A plunger carries a thumb's push of up to 100 N from a button face towards a switch, over 6 mm, with springs of only 3.4 N to bring it back; 80,000 a year, four per crane control. Heights are from the panel's outer face: the guide of filled nylon has a bore at least 9.3 mm across and 7.9 mm between flats, from −10.5 to a solid shoulder at −2.8 mm, inside a well about 16.9 mm wide, and a spring 15.3 mm across presses up at +3.2 mm; the switch waits at −13 mm. On top, at +5.9 mm, lies a rubber boot with an inner bead 1.2 mm thick, which the face's 9.6 mm hub spreads and which needs 25% squeeze, while the face's two prongs, 2.7 mm wide and 3.9 mm across, have hooks 5 mm across that catch from −2.5 mm down.

With 3.4 N to return it, the plunger must slide easily, so it is moulded in acetal, which runs well on nylon.

The head is 16 mm across: it covers the 15.3 mm spring and still enters the well. Its underside meets the guide's shoulder after 3.2 + 2.8 = 6 mm, so the thumb's load stops there. The stem has at least 0.15 mm of play a side, and its flats keep the face from turning.

Two barbs snap through the guide and hold the plunger against its spring. Slits free their legs, which bend over about 5.75 mm. The barbs are 4 mm wide, and their corners meet the round bore first: passing it bends each leg by √(5.2² − 2²) − √(4.65² − 2²) = 0.60 mm. Its rounded outside, 0.88 mm from the neutral axis, is strained by 3 x 0.88 x 0.60 / 5.75² = 4.8%, which acetal stands for one assembly.

A recess 11.4 mm across in the top leaves 0.9 mm round the face's hub, which squeezes the 1.2 mm bead by 25%. The socket through the stem has a shoulder at −2.3 mm, where the prongs hook in with 0.2 mm of play.

The model, in OpenSCAD:

```openscad
// Plunger.

$fn = 96;

DRAFT = 0.6;
SNAP_PLAY = 0.2;
PANEL = 52.5;
SHANK_END = -10.5;
MEMBRANE = 0.8;
FACE_Z = 6.7;
HUB_R = 4.8;
PLUNGER_TOP = FACE_Z - MEMBRANE;
EYE_R = HUB_R + 0.9;  // the gland that squeezes the boot's inner bead by 25%
HUB_Z = PLUNGER_TOP - 1.6;
PLUNGER_R = 4.5;
PLUNGER_FLATS = 7.6;
PLUNGER_HEAD = 3.2;
HEAD_R = 8;
RIM_FILLET = 0.3;
BARB_H = 2;
PRONG = -2.5;
BLOCK_Z = PANEL + SHANK_END - 0.5;  // top of the switch's cover, 0.5 mm below the guide; what the plunger pushes lies BARB_H lower

foot = BLOCK_Z - PANEL - BARB_H;
shoulder = PRONG + SNAP_PLAY;
eps = 0.01;

function arc(x, y, r, from, to, steps = 12) =
    [for (i = [0:steps]) let (a = from + (to - from) * i / steps) [x + r * cos(a), y + r * sin(a)]];

// A rectangular cutter, w by h at height z0, narrowing towards z1 by the draft angle.
// It starts eps below z0.
module drafted_slot(w, h, z0, z1, angle = DRAFT) {
    low = 2 * eps * tan(angle);
    high = -2 * (z1 - z0) * tan(angle);
    translate([0, 0, z0 - eps])
        linear_extrude(z1 - z0 + eps, scale = [(w + high) / (w + low), (h + high) / (h + low)])
            square([w + low, h + low], center = true);
}

module barbs() {
    intersection() {
        rotate_extrude()
            polygon([
                [0, foot], [PLUNGER_R, foot], [PLUNGER_R + 0.7, SHANK_END - 0.5],
                [PLUNGER_R + 0.7, SHANK_END], [0, SHANK_END]
            ]);
        cube([4, 20, 40], center = true);
    }
}

module shank() {
    translate([0, 0, foot])
        linear_extrude(PLUNGER_HEAD - foot + eps)
            intersection() {
                circle(PLUNGER_R);
                square([PLUNGER_FLATS, 20], center = true);
            }
}

// The drafted head, with the gland for the boot's bead and a rounded rim.
module head() {
    fillet_z = PLUNGER_TOP - RIM_FILLET;
    outer_x = HEAD_R - (fillet_z - PLUNGER_HEAD) * tan(DRAFT) - RIM_FILLET / cos(DRAFT);
    rotate_extrude()
        polygon(concat(
            [[0, PLUNGER_HEAD], [HEAD_R, PLUNGER_HEAD]],
            arc(outer_x, fillet_z, RIM_FILLET, DRAFT, 90),
            arc(EYE_R + RIM_FILLET, fillet_z, RIM_FILLET, 90, 180),
            [[EYE_R, HUB_Z], [0, HUB_Z]]
        ));
}

difference() {
    union() {
        barbs();  // two barbs
        shank();
        head();
    }
    // slits that free the barbed legs
    for (y = [2.5, -2.5])
        translate([0, y, 0])
            drafted_slot(10, 1.2, foot, foot + 8);
    // keyed socket, with a shoulder for the face's prongs
    drafted_slot(3.3, 5.8, foot, shoulder);
    drafted_slot(3, 4.1, shoulder, HUB_Z + eps, -DRAFT);
}
```
